Soil leaves a hopper on a moving belt 280 mm wide, and its depth must be adjustable from 0 to 30 mm by one person with a key. With the belt's top as datum, the hopper's end wall stops 32 mm above it and has two 6.6 mm holes at 87 mm height, 100 mm to each side of the middle, with a threaded M6 strip behind them; the conveyor's side flanges leave 286 mm between them at the narrowest. Damp, gritty soil presses on the piece with up to 50 N, and 80 are wanted each year.

A sliding plate outside the end wall sets the depth, and the soil passes under its lower edge.

It is 3 mm stainless 304, since soil would scour paint off and rust would then hold the plate fast. The 282 mm width leaves at least 2 mm to each flange and covers the whole belt.

Two upright slots, 6.6 mm wide, let M6 screws stand anywhere from 57 to 87 mm above the lower edge. With the holes 87 mm over the belt, the edge moves from 0 to 30 mm. At the top setting it still lies 2 mm below the wall's end, so no second gap opens.

The plate is 105 mm high and lies on the wall down to 32 mm over the belt. The soil reaches only the strip below that, but pushes it away from the wall, so the two screws must hold it. At the lowest setting the 50 N act 16 mm over the belt, 71 mm below the screws: 3550 Nmm. Across the slots 269 mm of width are left, which gives about 9 MPa; 304 yields at about 210. The corners are rounded by 3 mm.

The model, in FreeCAD:

```python
"""Gate. Its lower edge lies on y = 0."""

import FreeCAD as App
import Part
from FreeCAD import Vector

RAIL_T = 3
LANE = 143
GATE_SCREWS = (-100, 100)


def slot(x, y, length, width, t):
    """An upright slot on z = 0, centred on (x, y); length runs between its arc centres."""
    r = width / 2
    y0, y1 = y - length / 2, y + length / 2
    outline = Part.Wire([
        Part.LineSegment(Vector(x + r, y0, 0), Vector(x + r, y1, 0)).toShape(),
        Part.Arc(Vector(x + r, y1, 0), Vector(x, y1 + r, 0), Vector(x - r, y1, 0)).toShape(),
        Part.LineSegment(Vector(x - r, y1, 0), Vector(x - r, y0, 0)).toShape(),
        Part.Arc(Vector(x - r, y0, 0), Vector(x, y0 - r, 0), Vector(x + r, y0, 0)).toShape(),
    ])
    return Part.Face(outline).extrude(Vector(0, 0, t))


gate = Part.makeBox(2 * (LANE - 2), 105, RAIL_T, Vector(2 - LANE, 0, 0))
gate = gate.makeFillet(3, [e for e in gate.Edges if e.BoundBox.ZLength > RAIL_T / 2])
for x in GATE_SCREWS:
    gate = gate.cut(slot(x, 72, 30, 6.6, RAIL_T))

result = gate
Part.show(result)
```
